A folding quadcopter needs the upper, load-carrying half of a swinging arm. x runs outward from the pivot, heights are above the floor, mm.

- Pivot: a 12 drum at heights 23.9 to 25.3, a cam of radius 5.85 above it, then a 6.2 journal. The upper cheek is at 32.6.
- Folds towards -y; the open stop is a fixed face at x 0, y 7.8 to 8.5.
- Motor at x 33.3: can 8.5 x 20, front face up at 30, pinion above. It needs cooling air.
- Rotor at x 46.5: a 2 mm shaft in two bushes 5 across and 3 long. Its gear is 23.5 across, hub underside at 31.7.
- Houses a plunger 6.4 wide that rides on the cam, and its spring, which pushes outward with 19 N at x 19.9.
- Two 0.8 leads run from motor to pivot.
- A cover closes it at 25.3, held from below by two 1.7 tapping screws at x 22.3 and 54.3.
- A guard tongue, 18 x 3.7, enters at the outer end.
- Landing: 25 N upward at x 33.3.
- 200,000 a year.

The landing decides the hub. 25 N at 33.3 mm is 0.83 N·m, and bores 7.3 mm apart in height turn that into 114 N each. Both bores are in this one moulding, so no joint lies between them. The upper presses on the journal with about 18 MPa, which ABS carries.

It is injection moulded as an open-bottomed trough, with beam walls of 1.9 mm and a top of 1.2 mm. Motor sleeve, bush tube, plunger guide and lead slots all open up or down, so no slide is needed.

The press fits forgive moulding scatter. Four ribs grip the can at 8.41 mm, and eight flats, 4.91 mm across, crush on each bush. A cross web and a rib to the sleeve keep the bush tube upright.

The gear runs in an open round room with a floor at 31.2. Two 3.5 mm holes in that floor let the rotor's wash down to the motor. The guard's opening is 18.8 mm wide, which leaves a gap for a fingernail.

The model, in FreeCAD:

```python
"""Arm B."""

import math
import FreeCAD as App
import Part
from FreeCAD import Vector

WALL, THIN, DRAFT, RIB_DRAFT = 1.2, 1.0, 1.0, 0.5
GAP, CRUSH = 0.1, 0.09  # play between mouldings; squeeze on the can and the bushes
PILOT = 1.4
BOSS = 4.0
ARM_LENGTH = 46.5
CHEEK_Z = 23.9
CAP_Z = 32.6
JOURNAL = 6.2
DRUM = 12
CAM_R = 5.85
CAM_TOP = 29.7
PLUNGER_R = 2
PLUNGER_HALF = 3.2
PLUNGER_SHOULDER = 7.7
PLUNGER_END = 15.5
PLUNGER_TRAVEL = (-0.3, 2.5)
SPRING_X = 8.9
SPRING_D = 4.2
SPRING_FITTED = 11
LEAD_SLOT = 1.6
LEAD_IN = 42
LEAD_Y = 5.2
ARM_Z, SPLIT_Z, ARM_TOP, RIM_Z = CHEEK_Z + 2 * GAP, 25.3, CAP_Z, 34.8
HUB_R, BEAM_EDGE, RIM_EDGE = 7.6, 1.1, 0.4
BEAM_WALL, BRACE_T, COVER_X = 1.9, 1.1, 9.4  # the cover begins beyond the pivot's lower cheek, so that it comes off a fitted arm
ARM_BORE, HUB_BORE = JOURNAL + 0.2, DRUM + 0.2
BEAM = [(0, -8.8), (36, -7.7), (36, 7.7), (-2, 8.8), (-2, 0), (0, 0)]
POD_R, POD_DRAFT, POD_HEEL, POD_HEEL_HALF, COLLAR_R, COLLAR_BORE = 13.9, 1.5, 32, 7.5, 6.1, 4
GEAR_ROOM_R, DECK_Z, MOTOR_Z = 12.1, 31.2, 30
VENT_R, VENT_WIDTH, VENT_FROM, VENT_TO = 7.7, 1.2, 10, 38
INLET_X = 43
INLET_Y = 7.5
INLET_D = 3.5
DUCT_X = 26.8
BLANK_HALF, BLANK_TOP, NAIL_GAP = 9, 29, 0.7
ARM_SCREWS = [(22.3, 0), (54.3, 0)]
DOWEL_Z = 24.7
TUBE, TUBE_Z, SLEEVE = 7.2, 21.6, 10.9
MODULE = 0.3
PINION_TEETH = 11
GEAR_TEETH = 77
MOTOR_X = ARM_LENGTH - MODULE * (PINION_TEETH + GEAR_TEETH) / 2
MOTOR_D = 8.5
HUB_Z = 31.7
BUSH_D = 5
BUSH_LENGTH = 3
BUSH_PROUD = 0.2
SEAT_FLATS = 8


def slope(angle):
    return math.tan(math.radians(angle))


def polar(r, angle):
    return r * math.cos(math.radians(angle)), r * math.sin(math.radians(angle))


def both_sides(half):
    """A closed outline from its left half."""
    return [*half, *[(x, -y) for x, y in reversed(half)]]


def rect(x0, x1, y0, y1):
    (x0, x1), (y0, y1) = sorted((x0, x1)), sorted((y0, y1))
    return [(x0, y0), (x1, y0), (x1, y1), (x0, y1)]


def inset(points, by):
    """An anticlockwise outline with its edges moved in; by: one size, or one for the edge that ends at each point."""
    by = by if isinstance(by, (list, tuple)) else [by] * len(points)
    lines = []
    for (ax, ay), (bx, b_y), d in zip([points[-1], *points], points, by):
        length = math.hypot(bx - ax, b_y - ay)
        nx, ny = (ay - b_y) / length, (bx - ax) / length
        lines.append((nx, ny, nx * ax + ny * ay + d))
    return [((c * e - b * f) / (a * e - b * d), (a * f - c * d) / (a * e - b * d)) for (a, b, c), (d, e, f) in zip(lines, [*lines[1:], lines[0]])]


def stack(levels):
    """A solid with flat facets through outlines at several heights: (z, points)."""
    rings = [[Vector(x, y, z) for x, y in points] for z, points in sorted(levels)]
    sides = [[a[k - 1], a[k], b[k], b[k - 1]] for a, b in zip(rings, rings[1:]) for k in range(len(a))]
    faces = [Part.Face(Part.makePolygon([*ring, ring[0]])) for ring in (rings[0][::-1], *sides, rings[-1])]
    return Part.Solid(Part.Shell(faces))


def prism(points, z0, z1, draft=DRAFT):
    """The outline at z0, drawn to z1 and narrowing by the draft."""
    return stack([(z0, points), (z1, inset(points, abs(z1 - z0) * slope(draft)))])


def pin(x, y, z0, z1, d, draft=RIB_DRAFT):
    """A round boss or core pin, d across at z0 and narrowing towards z1."""
    base, way, length = Vector(x, y, z0), Vector(0, 0, 1 if z1 > z0 else -1), abs(z1 - z0)
    if draft:
        return Part.makeCone(d / 2, d / 2 - length * slope(draft), length, base, way)
    return Part.makeCylinder(d / 2, length, base, way)


def block(x0, x1, y0, y1, z0, z1):
    return Part.makeBox(x1 - x0, y1 - y0, z1 - z0, Vector(x0, y0, z0))


def mouth(x, y, z, way, d, size=0.3):
    """The lead-in of a hole that opens at z towards way (1 up, -1 down)."""
    return pin(x, y, z + 0.1 * way, z - (size + 0.1) * way, d + 2 * size + 0.2, 45)


def pod(centre, r, half, z0, z1, draft=DRAFT, heel=POD_HEEL):
    """A round pod that narrows to a flat heel at the motor, drawn from z0 up to z1."""
    touch = math.degrees(math.atan2(half, heel - centre) - math.acos(r / math.hypot(centre - heel, half)))
    x, y = polar(r, touch)
    d = (z1 - z0) * slope(draft)
    # The round part is a sector of a cone; the flat sides are tangent to it
    nose = Part.makeCone(r, r - d, z1 - z0, Vector(centre, 0, z0), Vector(0, 0, 1), 2 * touch)
    nose = nose.rotated(Vector(centre, 0, 0), Vector(0, 0, 1), -touch)
    tail = [(centre, 0), (centre + x, y), (heel, half), (heel, -half), (centre + x, -y)]
    return nose.fuse(stack([(z0, tail), (z1, inset(tail, [0, 0, d, d, d]))])).removeSplitter()


def beam_form(wall=0.0):
    side = BEAM_WALL if wall else 0
    outline, top = inset(BEAM, [wall, side, wall, side, wall, wall]), ARM_TOP - wall
    knee = top - (0.4 if wall else BEAM_EDGE)
    lean = (knee - SPLIT_Z) * slope(DRAFT)
    edge = [lean, lean + top - knee, lean, lean + top - knee, lean, lean]
    return stack([(SPLIT_Z, outline), (knee, inset(outline, lean)), (top, inset(outline, [e + 0.02 for e in edge]))])


def beam_floor(x0, x1):
    return prism(BEAM, SPLIT_Z, ARM_Z).common(prism(rect(x0, x1, -POD_R, POD_R), SPLIT_Z, ARM_Z))


def bush_seat(z, way):
    """Opens at z; its flats crush on the bush."""
    corner = (BUSH_D - CRUSH) / 2 / math.cos(math.pi / SEAT_FLATS)
    flats = [polar(corner, 360 * (k + 0.5) / SEAT_FLATS) for k in range(SEAT_FLATS)]
    seat = prism(flats, z, z - way * (BUSH_LENGTH - BUSH_PROUD), 0).fuse(mouth(0, 0, z, way, BUSH_D - 0.2, 0.4))
    return seat.translated(Vector(ARM_LENGTH, 0, 0))


def arm_form():
    """The outside of an arm, with the open room for the gears."""
    rim, knee = 2 * (POD_R - (ARM_TOP - SPLIT_Z) * slope(POD_DRAFT)), RIM_Z - RIM_EDGE
    form = beam_form().fuse([pin(0, 0, SPLIT_Z, ARM_TOP, 2 * HUB_R, RIB_DRAFT), pod(ARM_LENGTH, POD_R, POD_HEEL_HALF, SPLIT_Z, ARM_TOP, POD_DRAFT)])
    form = form.fuse([beam_floor(-HUB_R, COVER_X), pin(0, 0, SPLIT_Z, ARM_Z, 2 * HUB_R, DRAFT)])
    for x, d, draft in ((ARM_LENGTH, rim, POD_DRAFT), (MOTOR_X, 2 * COLLAR_R, 3)):
        form = form.fuse([pin(x, 0, ARM_TOP, knee, d, draft), pin(x, 0, knee, RIM_Z, d - 2 * (knee - ARM_TOP) * slope(draft), 45)])
    form = form.removeSplitter()
    form = form.cut([pin(ARM_LENGTH, 0, DECK_Z, RIM_Z, 2 * GEAR_ROOM_R, -DRAFT), pin(MOTOR_X, 0, DECK_Z, RIM_Z, 2 * COLLAR_BORE, -DRAFT)])
    seat = HUB_Z - GAP - BUSH_PROUD
    form = form.fuse(pin(ARM_LENGTH, 0, seat, DECK_Z, TUBE, -DRAFT))
    return form.cut(bush_seat(seat, 1)).removeSplitter()


def web(a, b, z0, z1):
    """A drafted rib from a to b."""
    u, v = polar(BRACE_T / 2, math.degrees(math.atan2(b[1] - a[1], b[0] - a[0])) + 90)
    return prism([(a[0] - u, a[1] - v), (b[0] - u, b[1] - v), (b[0] + u, b[1] + v), (a[0] + u, a[1] + v)], z0, z1, -RIB_DRAFT)


def plunger_room():
    """The detent's guide, with a stop at each end of the plunger's travel and the spring's seat."""
    neck, body, spring = PLUNGER_R + 0.13, PLUNGER_HALF + 0.13, SPRING_D / 2 + 0.2
    front, back = (x + travel + s * 0.03 for x, travel, s in zip((PLUNGER_SHOULDER, PLUNGER_END), PLUNGER_TRAVEL, (-1, 1)))
    outline = both_sides([(SPRING_X + SPRING_FITTED + 0.05, spring), (back, spring), (back, body), (front, body), (front, neck), (JOURNAL / 2, neck)])
    return prism(outline, ARM_Z, CAM_TOP + GAP, RIB_DRAFT)


def vent(s):
    """A curved slot with round ends beside the motor, through the arm's top."""
    start, end, half = 180 + s * VENT_FROM, 180 + s * VENT_TO, VENT_WIDTH / 2
    middle = (start + end) / 2

    def at(r, angle, out=0):
        (x, y), (u, v) = polar(r, angle), polar(half, angle + out)
        return Vector(MOTOR_X + x + (u if out else 0), y + (v if out else 0), ARM_TOP)

    inner, outer = VENT_R - half, VENT_R + half
    arcs = [
        Part.Arc(at(outer, start), at(outer, middle), at(outer, end)),
        Part.Arc(at(outer, end), at(VENT_R, end, s * 90), at(inner, end)),
        Part.Arc(at(inner, end), at(inner, middle), at(inner, start)),
        Part.Arc(at(inner, start), at(VENT_R, start, -s * 90), at(outer, start)),
    ]
    return Part.Face(Part.Wire([arc.toShape() for arc in arcs])).extrude(Vector(0, 0, -WALL))


def make_arm_a():
    ceiling, seat, guide = ARM_TOP - WALL, SPRING_X + SPRING_FITTED, PLUNGER_HALF + GAP + THIN
    arm = arm_form()
    arm = arm.cut([
        beam_form(WALL).common(prism(rect(seat + BRACE_T, MOTOR_X - COLLAR_BORE - WALL + 0.06, -10, 10), SPLIT_Z, ARM_TOP, RIB_DRAFT)),
        beam_form(WALL).common(block(seat + 3, 40, -10, 10, 0, MOTOR_Z)),
    ])
    arm = arm.cut(pod(ARM_LENGTH, POD_R - WALL - GAP, POD_HEEL_HALF - WALL - 0.3, SPLIT_Z, MOTOR_Z))
    # The hub's wide bore for the drum and cam (the journal's is cut further down), the plunger's guide, and channels on each side of it
    arm = arm.cut([pin(0, 0, ARM_Z, ceiling, HUB_BORE + 0.01), mouth(0, 0, ARM_Z, -1, HUB_BORE, 0.2), plunger_room()])
    for s, x0, x1 in ((1, 5.6, seat), (-1, 6, 12.4), (-1, 13.5, seat)):
        arm = arm.cut(prism(rect(x0, x1, s * guide, s * (LEAD_Y + 1.2)), ARM_Z, ceiling, RIB_DRAFT))
    arm = arm.cut([prism(rect(PLUNGER_SHOULDER, seat - 2.2, s * THIN / 2, s * (PLUNGER_HALF - 0.6)), CAM_TOP, ceiling) for s in (1, -1)])
    # Slots that grip the leads, in the hub's wall and in the spring's bulkhead
    slot = prism(rect(CAM_R - 1, HUB_R + 1.2, -LEAD_SLOT / 2 - 0.03, LEAD_SLOT / 2 + 0.03), ARM_Z, ceiling, RIB_DRAFT)
    arm = arm.cut(slot.rotated(Vector(0, 0, 0), Vector(0, 0, 1), LEAD_IN))
    arm = arm.cut(prism(rect(seat - 1, seat + 2, LEAD_Y - LEAD_SLOT / 2 - 0.03, LEAD_Y + LEAD_SLOT / 2 + 0.03), ARM_Z, ceiling, RIB_DRAFT))
    # Motor sleeve with four gripping ribs, bush tube and the ribs that keep it upright
    arm = arm.fuse([
        pin(MOTOR_X, 0, SPLIT_Z + GAP, MOTOR_Z, SLEEVE, -RIB_DRAFT),
        pin(MOTOR_X, 0, MOTOR_Z, ceiling + 0.3, SLEEVE + 0.08, 0).common(block(20, MOTOR_X - COLLAR_BORE - 0.5, -6, 6, 0, 40)),
    ])
    arm = arm.fuse([prism(rect(MOTOR_X - 3, MOTOR_X, s * 3.5, s * 6.6), SPLIT_Z + GAP, MOTOR_Z + 0.3, -RIB_DRAFT) for s in (1, -1)])
    arm = arm.fuse([pin(ARM_LENGTH, 0, TUBE_Z, MOTOR_Z, TUBE, -DRAFT), prism(rect(MOTOR_X, ARM_LENGTH, -THIN / 2, THIN / 2), SPLIT_Z + 0.5, MOTOR_Z, -DRAFT)])
    arm = arm.fuse(web((ARM_LENGTH, 1 - POD_R), (ARM_LENGTH, POD_R - 1), SPLIT_Z + 0.5, MOTOR_Z))
    bosses = list(zip(ARM_SCREWS, (DOWEL_Z, SPLIT_Z), (ceiling, MOTOR_Z)))
    arm = arm.fuse([pin(x, y, z0, z1, BOSS, -RIB_DRAFT) for (x, y), z0, z1 in bosses]).removeSplitter()
    arm = arm.cut(pin(MOTOR_X, 0, SPLIT_Z, MOTOR_Z, MOTOR_D + 0.4))
    rib = prism(rect(MOTOR_D / 2 - 0.3, MOTOR_D / 2 + 0.5, -0.7, 0.7), SPLIT_Z + GAP, MOTOR_Z, -DRAFT)
    arm = arm.fuse([rib.rotated(Vector(0, 0, 0), Vector(0, 0, 1), angle).translated(Vector(MOTOR_X, 0, 0)) for angle in (45, 135, 225, 315)])
    arm = arm.cut([
        pin(MOTOR_X, 0, SPLIT_Z, MOTOR_Z, MOTOR_D - CRUSH, 0),
        mouth(MOTOR_X, 0, SPLIT_Z + GAP, -1, MOTOR_D - CRUSH),
        pin(MOTOR_X, 0, MOTOR_Z, DECK_Z, MODULE * (PINION_TEETH + 5), DRAFT),
    ])
    arm = arm.cut(prism(rect(DUCT_X, MOTOR_X, -LEAD_SLOT / 2 - 0.03, LEAD_SLOT / 2 + 0.03), SPLIT_Z, MOTOR_Z - 1.5))
    arm = arm.cut([bush_seat(TUBE_Z, -1), bush_seat(HUB_Z - GAP - BUSH_PROUD, 1), pin(ARM_LENGTH, 0, TUBE_Z, MOTOR_Z, 3.8)])
    arm = arm.cut([pin(0, 0, ceiling, ARM_TOP, ARM_BORE, 0), mouth(0, 0, ceiling, -1, ARM_BORE, 0.2)])
    for (x, y), z0, z1 in bosses:
        arm = arm.cut([pin(x, y, z0, z1, PILOT), mouth(x, y, z0, -1, PILOT)])
    arm = arm.cut([pin(INLET_X, s * INLET_Y, MOTOR_Z, DECK_Z, INLET_D, DRAFT) for s in (1, -1)])  # lets the rotor's wash in
    # The motor's two vents, and the socket for a propeller guard with a gap for a nail at one end
    arm = arm.cut([vent(s) for s in (1, -1)])
    socket = prism(rect(ARM_LENGTH, ARM_LENGTH + 20, -BLANK_HALF - GAP, BLANK_HALF + NAIL_GAP), SPLIT_Z, BLANK_TOP + GAP)
    arm = arm.cut(socket.cut(pin(ARM_LENGTH, 0, SPLIT_Z - 1, MOTOR_Z, 2 * (POD_R - 2), 0)))
    return arm.removeSplitter()


def make_arm_b():
    return mirror_of(make_arm_a())


def mirror_of(shape):
    return shape.mirror(Vector(0, 0, 0), Vector(0, 1, 0))


result = make_arm_b()
Part.show(result)
```
